The hydraulic oil leaves a mower's tank through its floor, and this part makes the threaded outlet there. The floor is 3 mm aluminium 5052; take its underside as datum. The steel deck lies from 6.4 to 11.1 mm below it and has a round opening of 60 mm at this place.

A bought hose elbow screws in from below. It has a G3/4 stud 14 mm long and a hexagon of 31 mm across flats, and seals on a flat face round the thread. A spanner must reach that hexagon under the deck. Up to 25 l/min of oil at up to 90 °C flow out by suction, so the joint must not draw air. One goes into each machine, 150 a year.

The part is round and small, so it is turned and tapped from 6061 bar, which welds to the 5052 floor.

A spigot of 36 mm, 3 mm long, fills the floor's thickness and centres the boss in its hole. The body below is 44.25 mm across, so a shoulder of 4 mm lies against the floor and gives the outside weld its corner.

The body is 18 mm high. That puts its end face 6.9 mm below the deck's underside, where a spanner can turn the elbow. It passes the 60 mm opening with 8 mm all round. The G3/4 thread goes right through, 21 mm in all, so the 14 mm stud never bottoms before the face seals. Round the thread the face is about 8 mm wide, enough for the elbow's seal.

The model, in build123d:

```python
"""Suction boss. z = 0 is the underside of the tank's floor, and z points down, out of the tank."""

from math import acos, sin, tan
from build123d import *

T3 = 3.04
G34 = 26.441
BOSS_D = 31.75
BOSS_HEIGHT = 12
SUCTION_BOSS = (44.45, 36, 18)


def outline(corners, plane=Plane.XY):
    """A face through corners (x, y) or (x, y, radius)."""
    points, turns = [Vector(c[0], c[1]) for c in corners], []
    for k, corner in enumerate(corners):
        p, r = points[k], corner[2] if len(corner) > 2 else 0
        if r:
            back, on = (points[k - 1] - p).normalized(), (points[(k + 1) % len(points)] - p).normalized()
            half = acos(back.dot(on)) / 2
        turns.append((p + back * (r / tan(half)), p + (back + on).normalized() * (r / sin(half) - r), p + on * (r / tan(half))) if r else (p,))
    with BuildSketch(plane) as face:
        with BuildLine():
            for before, turn in zip(turns[-1:] + turns, turns):
                if (turn[0] - before[-1]).length > 1e-6:
                    Line(before[-1], turn[0])
                if len(turn) > 1:
                    ThreePointArc(*turn)
        make_face()
    return face.sketch


def turned(profile, mode=Mode.ADD):
    """Revolves corners (radius, z) about z."""
    revolve(outline(profile, Plane.XZ), Axis.Z, mode=mode)


def boss_profile(thread, outside=BOSS_D, spigot=25, height=BOSS_HEIGHT):
    r, b, s = outside / 2 - 0.1, thread / 2, spigot / 2
    return [(b, -T3), (s - 0.5, -T3), (s, 0.5 - T3), (s, 0), (r, 0), (r, height - 0.5), (r - 0.5, height), (b, height)]


def tank_boss(*sizes):
    with BuildPart() as p:
        turned(boss_profile(*sizes))
    return p.part


result = tank_boss(G34, *SUCTION_BOSS)
```
